- Collects liquid under a drone's spray tank and feeds two pumps. 20,000 a year.
- Datum: where the pump axes cross the vertical outlet axis.
- Tank: blow-moulded HDPE, its flat bottom 28 mm above the datum, with a 22 mm outlet. The joint must never leak.
- Pumps left and right: each inlet has an 18.2 mm spigot with an 18 by 2.5 mm O-ring and a 22 mm pipe, whose shoulder lies 17.6 mm from the datum. An M32 × 1.5 nut, threaded from 27 to 36 mm out, holds it by a 1.2 mm retaining ring on the pipe, which seats on the port's floor 21.5 mm out.
- Below: a strainer thimble, 48 mm long with a 21.3 mm collar at its top, changed by hand from underneath. The same size of nut closes this port, and presses a flat gasket, 38 by 31 mm and 2 mm thick, on the port's face 38 mm below the datum.
- Front: an M10 × 1 level sensor, seated 22 mm out.
- Flow 20 L/min in all; 12 kPa in a hard landing.
- Farm chemicals.

Only a fused joint to the tank can be trusted not to leak, so the sump is HDPE like the tank. A flange 44 mm across and 3 mm thick gives a broad welding face round a bore of about 18 mm.

Three ports point left, right and down. All have the same M32 thread, 13.5 mm deep, in a boss 37.6 mm across, so one tap serves them.

The vertical bore narrows slightly upward and ends at a ledge 25 mm above the middle. The thimble slides in from below and its collar stops there, so all the liquid passes the mesh before it reaches the pumps.

Each pump port has a 22.2 mm pocket for the O-ring. Round an 18.2 mm spigot that leaves 2.0 mm for a 2.5 mm cord, a 20% squeeze. A plain pocket's mouth would be a sharp milled edge 22.4 mm across, and the O-ring stands 23.2 mm across on its spigot, so the edge could cut it on the way in. Each mouth therefore has a 20° lead-in, 23.6 mm across and 1.7 mm deep. It ends 2.2 mm outside the pipe's shoulder, clear of the seated O-ring, and leaves the retaining ring, some 25.5 mm across, about 1 mm of floor to seat on.

The mould parts through the ports, with slides for the openings. Threads are tapped on the mill afterwards, which avoids unscrewing cores.

The model, in OpenSCAD:

```openscad
// Sump. Its three ports are tapped.

$fn = 96;
eps = 0.01;

SUMP_DROP = 28;
PORT_D = 32;
PORT_PITCH = 1.5;
PORT_FACE = 38;
PORT_SEAT = 14.2;

SUMP_PORTS = [90, -90, 180];  // turns about y that point z along +x, -x and -z
PORT_CORE = PORT_D - PORT_PITCH;
PORT_THREAD = 13.5;
PORT_FLOOR = 21.5;

// A profile of (radius, height) revolved about z.
module turned(profile) {
    rotate_extrude() polygon(profile);
}

// A tapped hole up along z, drilled three pitches past its thread, with the drill's point.
module tapped(size, depth, pitch) {
    r = (size - pitch) / 2;
    end = depth + 3 * pitch;
    turned([[0, -0.5], [size / 2, -0.5], [size / 2, depth], [r, depth], [r, end], [0, end + 0.6 * r]]);
}

// The upright body and its flange, with a fillet under the flange.
module body() {
    wall = 14.5;
    fillet = 1;
    rise = atan(0.4 / (22 - wall));
    fillet_z = SUMP_DROP - 3.4 + fillet * tan(rise) - fillet / cos(rise);
    steps = 24;
    turned(concat(
        [[0, -20], [wall, -20]],
        [for (k = [0:steps])
            let (a = 180 - k / steps * (90 - rise))
            [wall + fillet + fillet * cos(a), fillet_z + fillet * sin(a)]],
        [[22, SUMP_DROP - 3], [22, SUMP_DROP], [0, SUMP_DROP]]
    ));
}

module sump_moulding() {
    difference() {
        union() {
            body();
            for (way = SUMP_PORTS)
                rotate([0, way, 0])
                    turned([[0, 0], [13.5, 0], [13.5, 15], [18.8, 19.5], [18.8, PORT_FACE], [0, PORT_FACE]]);
            // boss for the tapped hole
            rotate([90, 0, 0])
                translate([0, 0, 10])
                    cylinder(h = 12, r1 = 7.5, r2 = 7.5 - 12 * tan(1));
        }
        turned([[0, -PORT_FLOOR - 1], [11.2, -PORT_FLOOR - 1], [10.7, SUMP_DROP - 3], [9, SUMP_DROP - 3],
                [8.9, SUMP_DROP], [8.9, SUMP_DROP + eps], [0, SUMP_DROP + eps]]);
        // with a lead-in for the O-ring
        for (way = [SUMP_PORTS[0], SUMP_PORTS[1]])
            rotate([0, way, 0])
                turned([[0, 0], [9.1, 0], [9.3, PORT_SEAT], [11.1, PORT_SEAT], [11.17, PORT_FLOOR - 1.7],
                        [12.16, PORT_FLOOR + 1], [0, PORT_FLOOR + 1]]);
    }
}

step = PORT_FACE - PORT_THREAD;

module bore() {
    turned([[0, PORT_FLOOR], [PORT_CORE / 2, PORT_FLOOR], [PORT_CORE / 2, step], [PORT_D / 2, step],
            [PORT_D / 2, PORT_FACE + eps], [0, PORT_FACE + eps]]);
}

difference() {
    sump_moulding();
    for (way = SUMP_PORTS)
        rotate([0, way, 0]) bore();
    translate([0, -22, 0])
        rotate([-90, 0, 0])
            tapped(10, 14.5, 1);
}
```
